A scan lens must move up and down under a laser head for focusing, and this part guides it. Datum: lens axis in the head's underside, z up.
- The head's floor is 8 mm thick, with a 75 mm window on the axis and four M4 threads on a 105 mm circle at 45°.
- The lens sits in a sleeve with an outside thread M90 x 1, 13 mm long. The sleeve's top moves between z = -8.8 and -2.3.
- A lock ring, 96 mm across and 3 mm thick, turns on the sleeve and jams against this part's lower face, which must lie at z = -12.
- The swinging beam sweeps a circle that widens downwards: 69 mm at z = 0, 71 mm at z = -2.
- Lens and sleeve weigh 5 N and must stay centred and square.
- 25 a year.

Everything that matters is round and on one axis, so this is a turned ring in 6061-T6, black anodised, which also cuts stray reflections.

A 74.95 mm spigot, 4 mm high, centres it in the head's window. Below that, the M90 x 1 thread runs from z = -12 to -4. At its lowest the sleeve still holds about 2.6 mm of full thread, and the lock ring takes up the play, which is enough for 5 N.

A relief from z = -4 to -2 gives the threading tool its run-out. The sleeve's top enters it and stops 0.3 mm short of a 2 mm web. The bore is 72 mm through web and spigot. The web's lower edge, z = -2, sets it: there the beam's edge reaches 35.6 mm from the axis at full swing. A 70 mm bore would clear the beam at z = 0 but be struck by 0.6 mm at that edge; 72 mm clears it by 0.4 mm and leaves the spigot a wall of 1.5 mm.

The outside is 118 mm, which leaves 2.5 mm of metal outside the screw seats; 3.5 mm stays between seats and thread. The seats are 7 mm deep, which sinks the M4 heads 3 mm inside the lower face.

The model, in build123d:

```python
"""Lens adapter."""

import math
from dataclasses import dataclass
from build123d import *

CLEARANCE = {2: 2.4, 2.5: 2.9, 3: 3.4, 4: 4.5, 5: 5.5, 6: 6.6}
SEAT = {2.5: 5, 3: 6, 4: 8, 5: 9.5, 6: 11}  # counterbores for ISO 4762 heads
SUNK_HEAD = 2.24  # ISO 10642: head over shank
POINT = 0.5 / math.tan(math.radians(59))  # height of a drill's point over its diameter
LEAD_IN = 0.3
UP = (0, 0, 1)
BOTH = (-1, 1)


@dataclass(frozen=True)
class Holes:
    """Like holes that enter a face at spots and run along way."""

    spots: list
    way: tuple
    drill: float
    depth: float
    through: bool = False
    tap: float = 0
    pitch: float = 0
    ream: float = 0
    finished: float = 0  # depth of the thread or of the reamed part
    seat: tuple = ()  # counterbore: diameter, depth
    sink: float = 0  # diameter of a 90 degree countersink


def clear(m, spots, way, length, seat=0, sunk=False):
    return Holes(spots, way, CLEARANCE[m], length, True, seat=(SEAT[m], seat) if seat else (), sink=SUNK_HEAD * m * sunk)


def at_height(spots, z):
    return [(x, y, z) for x, y in spots]


def corners(x, y):
    return [(i * x, j * y) for i in BOTH for j in BOTH]


def polar(radius, angle):
    return radius * math.cos(math.radians(angle)), radius * math.sin(math.radians(angle))


def facing(spot, way):
    """The place at spot whose z axis looks along way."""
    return Plane(spot, z_dir=way).location


def turned(points, mode=Mode.ADD):
    """A half section (radius, z) revolved about z."""
    with BuildSketch(Plane.XZ, mode=Mode.PRIVATE) as section:
        Polygon(*points, align=None)
    return revolve(section.sketch, Axis.Z, mode=mode)


def drill(*table):
    for h in table:
        r = (h.tap or h.ream or h.drill) / 2
        side = [(r, 0)]
        if h.seat:
            side = [(h.seat[0] / 2, 0), (h.seat[0] / 2, h.seat[1]), (r, h.seat[1])]
        if h.sink:
            side = [(h.sink / 2, 0), (r, h.sink / 2 - r)]
        if h.through:
            side += [(r, h.depth), (0, h.depth)]
        else:
            side += [(r, h.finished), (h.drill / 2, h.finished)] if h.finished else []
            side += [(h.drill / 2, h.depth), (0, h.depth + POINT * h.drill)]
        with BuildPart(mode=Mode.PRIVATE) as hole:
            turned([(0, 0), *side])
        with Locations(*[facing(spot, h.way) for spot in h.spots]):
            add(hole.part, mode=Mode.SUBTRACT)


C = LEAD_IN
WINDOW_D = 75
LENS_SCREWS = corners(*polar(52.5, 45))
RING_D, RING_T = 118, 12
LENS_D = 90
FOCUS_THREAD = LENS_D
RING_WEB, RING_RELIEF, RING_BORE, RING_SPIGOT = 2, 2, 72, 4  # the bore clears the swinging beam at the web's lower edge
RING_PILOT, RELIEF_R = (WINDOW_D - 0.05) / 2, FOCUS_THREAD / 2 + 0.3
RING_SECTION = [(FOCUS_THREAD / 2 + C, -RING_T), (RING_D / 2 - 0.5, -RING_T), (RING_D / 2, 0.5 - RING_T), (RING_D / 2, 0), (RING_PILOT, 0), (RING_PILOT, RING_SPIGOT - 0.5), (RING_PILOT - 0.5, RING_SPIGOT),
                (RING_BORE / 2, RING_SPIGOT), (RING_BORE / 2, -RING_WEB), (RELIEF_R, -RING_WEB), (RELIEF_R, -RING_WEB - RING_RELIEF), (FOCUS_THREAD / 2, -RING_WEB - RING_RELIEF), (FOCUS_THREAD / 2, C - RING_T)]
RING_HOLES = clear(4, at_height(LENS_SCREWS, -RING_T), UP, RING_T, seat=7)

with BuildPart() as ring:
    turned(RING_SECTION)
    drill(RING_HOLES)

result = ring.part
```
